Two hand-set slides aim a welding torch, and this part is the body of each: a brass saddle 32.8 mm wide and 30 mm long must travel 50 mm inside it without play. Measuring from the middle of the back face, x along, y across and z up, the saddle fills z = 5.3 to 19.5 and runs on rods held by an end plate at each end, whose M3 screws sit at y = ±23.3, z = 4.7 and 14.3; a 2 mm strip, 12 mm high, lies along the saddle's +y side and is pressed on at x = −30, 0 and 30, z = 9.5. From behind, M4 screws reach 4.7 mm in at x = −10.5 and −31.5, y = ±14, the torch hangs 30 N up to 165 mm to the side and 160 mm in front, spatter flies, and 800 are needed a year.

Saddle plus travel gives the length: 30 + 50 = 80 mm, with the end plates as stops. The section is a U, 56 × 19 mm, with a 5 mm floor that clears the saddle by 0.3 mm and takes the M4 screws without letting their tips through.

The trough is 35.3 mm wide, for the saddle, the strip and some clearance. It lies off centre, so the wall on the strip's side is 9.5 mm and the other 11.2 mm. Both are thick enough for the M3 end threads, 7.5 mm deep. Three M4 set screws through the thinner wall press the strip against the saddle, so wear can be taken up from outside.

It is milled from 6061-T6 bar and anodised. The end and strip holes are tapped in a jig, so any end plate fits any channel. The 1 mm chamfers run along the back edges.

The model, in OpenSCAD:

```openscad
// Slide channel.

$fn = 96;

PITCH = 0.5;  // M3
SLIDE_L = 80;
SLIDE_W = 56;
SLIDE_T = 19;
SLIDE_FLOOR = 5;
SLIDE_EDGE = 1;
SADDLE_W = 32.8;
GIB_T = 2;
GIB_SCREWS = [-30, 0, 30];
GIB_Z = 9.5;
GIB_Y = SADDLE_W / 2 + 0.05;
END_THREAD = 7.5;
END_SCREWS = [for (y = [-23.3, 23.3], z = [4.7, 14.3]) [y, z]];
BACK_SCREWS = [for (x = [-10.5, -31.5], y = [-14, 14]) [x, y]];
eps = 0.01;

// A hole down from the origin, open at the top.
module hole(d, depth) {
    translate([0, 0, -depth])
        cylinder(d = d, h = depth + eps);
}

// A blind thread with its core hole.
module tapped(d, depth) {
    hole(d, depth);
    hole(d - PITCH, depth + 2 * PITCH);
}

// The outline of channel and end plates, across the slide.
module slide_section() {
    polygon([
        [-SLIDE_W / 2 + SLIDE_EDGE, 0],
        [SLIDE_W / 2 - SLIDE_EDGE, 0],
        [SLIDE_W / 2, SLIDE_EDGE],
        [SLIDE_W / 2, SLIDE_T],
        [-SLIDE_W / 2, SLIDE_T],
        [-SLIDE_W / 2, SLIDE_EDGE]
    ]);
}

module channel() {
    slot_w = SADDLE_W + GIB_T + 0.5;

    difference() {
        rotate([90, 0, 90])
            linear_extrude(SLIDE_L, center = true)
                slide_section();

        translate([-SLIDE_L / 2 - eps, GIB_Y + GIB_T + 0.05 - slot_w, SLIDE_FLOOR])
            cube([SLIDE_L + 2 * eps, slot_w, SLIDE_T]);

        for (i = [-1, 1], p = END_SCREWS)
            translate([i * SLIDE_L / 2, p[0], p[1]])
                rotate([0, i * 90, 0])
                    tapped(3, END_THREAD);

        for (x = GIB_SCREWS)
            translate([x, SLIDE_W / 2, GIB_Z])
                rotate([-90, 0, 0])
                    hole(4, SLIDE_W / 2 - GIB_Y);

        for (p = BACK_SCREWS)
            translate([p[0], p[1], SLIDE_FLOOR])
                hole(4, SLIDE_FLOOR + eps);
    }
}

channel();
```
